Spray mist must not enter a drone's hub where its arms come out through the cover. This piece closes the gap round one arm. The datum is the arm's axis.

- Arm socket: 42 mm round, with flats 39 mm apart at top and bottom.
- A level slit, 1.5 mm high, cuts through both sides of the socket down to the 30 mm tube inside it.
- Cover: two 2 mm shells that meet at the arm, with a soft strip in the 1 mm seam between them. Their notches form a 44 mm hole.
- The middle of the cover's wall is 4.5 mm outward of a hub plate's edge. Room along the arm: 10 mm from that edge.
- It goes on over the socket's end by hand, and no load acts on it.
- Pesticide, fertiliser, sun and rinsing.
- 3,000 a year.

The gap is only 1 mm at the socket's round sides and 2.5 mm at its flats, and the slit is a second leak. A soft ring that copies the socket's section closes both. EPDM suits water-based chemicals and sunlight, and a two-part mould gives the shape in one pressing.

Inside, the collar is 0.2 mm smaller than the socket, so it grips by stretch and needs no glue. The flats stop it from turning. Outside, it measures 44.6 mm, and 44.8 mm once stretched over the socket. The hole is 44 mm, so the shells squeeze it by 0.4 mm all round.

Two nibs, 1.7 mm thick, fill the 1.5 mm slit as far in as the tube. Without them, liquid would run along the slit under the ring.

It is 9 mm long. That leaves rubber on both sides of the 2 mm wall and stays within the 10 mm of room. The section is constant, so it draws straight out of the mould.

The part in FreeCAD (millimetres):

```python
"""Arm collar. It seals between a socket and the shells' notches; two nibs stop the socket's slit. The arm's axis is z, from the collar's end, and x is vertical."""

import FreeCAD as App
import Part
from FreeCAD import Vector

PLAY = 0.1  # grip: the collar is this much tighter on each side of the socket, and its nibs this much thicker on each face
SEAM_GAP = 1
COLLAR_L = 9
COLLAR_GRIP = 0.3
SOCKET_D = 42
SOCKET_FLATS = 39
SLIT_W = 1.5
TUBE_D = 30


def round_with_flats(d, flats, length):
    cylinder = Part.makeCylinder(d / 2, length)
    return cylinder.common(Part.makeBox(flats, 2 * d, length, Vector(-flats / 2, -d, 0)))


NOTCH_R = SOCKET_D / 2 + SEAM_GAP

collar = Part.makeCylinder(NOTCH_R + COLLAR_GRIP, COLLAR_L)
collar = collar.cut(round_with_flats(SOCKET_D - 2 * PLAY, SOCKET_FLATS - 2 * PLAY, COLLAR_L))

nib_w = SLIT_W + 2 * PLAY
nibs = [
    Part.makeBox(nib_w, NOTCH_R - TUBE_D / 2, COLLAR_L, Vector(-nib_w / 2, y, 0))
    for y in (-NOTCH_R, TUBE_D / 2)
]
collar = collar.multiFuse(nibs).removeSplitter()

result = collar
Part.show(result)
```
